A child's walking frame needs a smooth support round the lower back and hips, between the child and the metal frame. Datum: middle of the hip axis; x sideways, y to the rear, z up.

- Frame sides: flat inner faces at x = ±146.6, each with two M4 threads at y = −12, z = 106 and 124.
- A 50 mm waist belt passes through a 5 × 52 slot in each frame side, at y = −31.5, z = 107. It must pass this part too.
- Seat harness: four 8 mm sleeves pass through at x = ±21 and ±57, z = −42. Their shoulders stand at y = 103 and support the part from behind.
- At least 250 mm clear width for the pelvis.
- Front ends no further forward than y = −50.
- Worn over clothing, indoors, wiped clean. 50 a year.

The part must touch the frame high at the sides and the harness low at the back, so it is one horseshoe strip whose edges sweep down. At the back it covers z = −55 to 5. At the sides it is about 70 mm high, round the screws and the belt slot.

Every bend is about a vertical line, so a flat blank of 4 mm ABS sheet can be cut with all its holes and then bent hot. A mould would not pay at 50 a year.

The outer faces lie on the frame at x = ±146.6 and on the sleeves' shoulders at y = 103. That leaves 285 mm between the sides. Corners of 68 mm radius at mid-thickness lead round the hips without an edge.

Screw holes are 4.5 mm. The sleeve holes are 8.5 mm, which gives the sleeves 0.5 mm of play, and about 9 mm of sheet remains below them.

Square edges would press and chafe the child's hips and back through the clothing. So both rims of the whole outline have a radius of 1.5 mm, routed on the flat blank, and the four corners of the front ends one of 5 mm.

The part in CadQuery (millimetres):

```python
"""Lumbar shell."""

import math
import cadquery as cq

HIP_X = 178.5
PLATE_6 = 6.35
PLATE_10 = 9.53
CLEAR = {3: 3.4, 4: 4.5, 5: 5.5, 6: 6.6}
GAP = 1  # between the hip's drive and the frame
UPRIGHT_X = HIP_X - GAP - PLATE_10 / 2
CRANK = 15
WAIST_X = round(UPRIGHT_X - CRANK - PLATE_10 / 2, 3)
BAND_T = PLATE_6
SHELL_T, SHELL_Y, SHELL_FRONT, SHELL_R, SHELL_SCREWS = 4, 101, -42, 68, [(-12, 106), (-12, 124)]
SHELL_EDGES = [(0, -55, 5), (55, -55, 5), (68, -54, 8), (82, -50, 25), (98, -34, 52), (118, -2, 88), (140, 30, 114), (165, 54, 132), (190, 66, 141), (240, 70, 143), (252, 71, 142), (260, 77, 136)]
SHELL_RIM_R, SHELL_CORNER_R = 1.5, 5  # no square edge bears on the child
WAIST_Z, WAIST_SLOT_Y, STRAP_SLOT = 107, -31.5, 5
WIDE = 50
HARNESS_X = 39
HARNESS_SCREWS = (-18, 18)
HARNESS_SCREW_Z = -42
SPIGOT_D = 8

SHELL_X = WAIST_X - BAND_T - SHELL_T / 2
BEND_X, BEND_Y = SHELL_X - SHELL_R, SHELL_Y - SHELL_R  # the centre of the right-hand bend
BEND_LENGTH = SHELL_R * math.pi / 2
HARNESS_HOLES = [(s * HARNESS_X + x, HARNESS_SCREW_Z) for s in (-1, 1) for x in HARNESS_SCREWS]


def at(s, aside, z):
    """The point s along the sheet's middle line from the middle of the back, and so far outside it, at height z."""
    run = abs(s) - BEND_X
    if run <= 0:
        x, y = abs(s), SHELL_Y + aside
    elif run <= BEND_LENGTH:
        angle = run / SHELL_R
        x = BEND_X + (SHELL_R + aside) * math.sin(angle)
        y = BEND_Y + (SHELL_R + aside) * math.cos(angle)
    else:
        x, y = SHELL_X + aside, BEND_Y - (run - BEND_LENGTH)
    return cq.Vector(math.copysign(x, s), y, z)


def between(edges, step=4):
    """What lies between two smooth edges, given as rows (s, low, high); it is thicker and longer than the strip."""
    half = BEND_X + BEND_LENGTH + BEND_Y - SHELL_FRONT
    count, frames = round(2 * half / step), []
    for k in range(count + 1):
        s = -half - 1 + (2 * half + 2) * k / count
        low, high = smooth(edges, s)
        corners = [(-SHELL_T, low), (SHELL_T, low), (SHELL_T, high), (-SHELL_T, high)]
        frames.append(cq.Wire.makePolygon([at(s, aside, z) for aside, z in corners], close=True))
    return cq.Solid.makeLoft(frames)


def smooth(rows, x):
    """The row at x, on curves that pass through the given rows and never overshoot them."""
    rates = [[(v - u) / (b[0] - a[0]) for u, v in zip(a[1:], b[1:])] for a, b in zip(rows, rows[1:])]
    slopes = [rates[0], *([2 * p * q / (p + q) if p * q > 0 else 0 for p, q in zip(a, b)] for a, b in zip(rates, rates[1:])), rates[-1]]
    k = min(max(sum(r[0] <= x for r in rows) - 1, 0), len(rows) - 2)
    h = rows[k + 1][0] - rows[k][0]
    t = (x - rows[k][0]) / h
    return [(1 + 2 * t) * (1 - t) ** 2 * a + t * (1 - t) ** 2 * h * p + t * t * (3 - 2 * t) * b + t * t * (t - 1) * h * q
            for a, b, p, q in zip(rows[k][1:], rows[k + 1][1:], slopes[k], slopes[k + 1])]


edges = [(-s, *z) for s, *z in SHELL_EDGES[:0:-1]] + SHELL_EDGES
outer, inner = SHELL_T / 2, -SHELL_T / 2

shell = (
    cq.Workplane("XY", origin=(0, 0, -200))
    .moveTo(-SHELL_X - outer, SHELL_FRONT)
    .lineTo(-SHELL_X - outer, BEND_Y)
    .tangentArcPoint((-BEND_X, SHELL_Y + outer), relative=False)
    .lineTo(BEND_X, SHELL_Y + outer)
    .tangentArcPoint((SHELL_X + outer, BEND_Y), relative=False)
    .lineTo(SHELL_X + outer, SHELL_FRONT)
    .lineTo(SHELL_X + inner, SHELL_FRONT)
    .lineTo(SHELL_X + inner, BEND_Y)
    .tangentArcPoint((BEND_X, SHELL_Y + inner), relative=False)
    .lineTo(-BEND_X, SHELL_Y + inner)
    .tangentArcPoint((-SHELL_X - inner, BEND_Y), relative=False)
    .lineTo(-SHELL_X - inner, SHELL_FRONT)
    .close()
    .extrude(400)
    .intersect(cq.Workplane(obj=between(edges)))
)
shell = shell.edges().filter(lambda e: e.Length() < SHELL_T + 1).fillet(SHELL_CORNER_R)  # the front ends' corners, across the sheet
shell = shell.edges("|Z").edges("<Y").fillet(SHELL_RIM_R)  # from the front ends it runs on round the whole outline

screw_holes = cq.Workplane("YZ").pushPoints(SHELL_SCREWS).circle(CLEAR[4] / 2).extrude(WAIST_X, both=True)
waist_slots = (
    cq.Workplane("YZ", origin=(0, WAIST_SLOT_Y, WAIST_Z))
    .box(STRAP_SLOT, WIDE + 2, 2 * WAIST_X)
    .edges("|X")
    .fillet(1.5)
)
harness_holes = (
    cq.Workplane("XZ")
    .pushPoints(HARNESS_HOLES)
    .circle((SPIGOT_D + 0.5) / 2)
    .extrude(-(SHELL_Y + SHELL_T))
)

result = shell.cut(screw_holes).cut(waist_slots).cut(harness_holes)
```
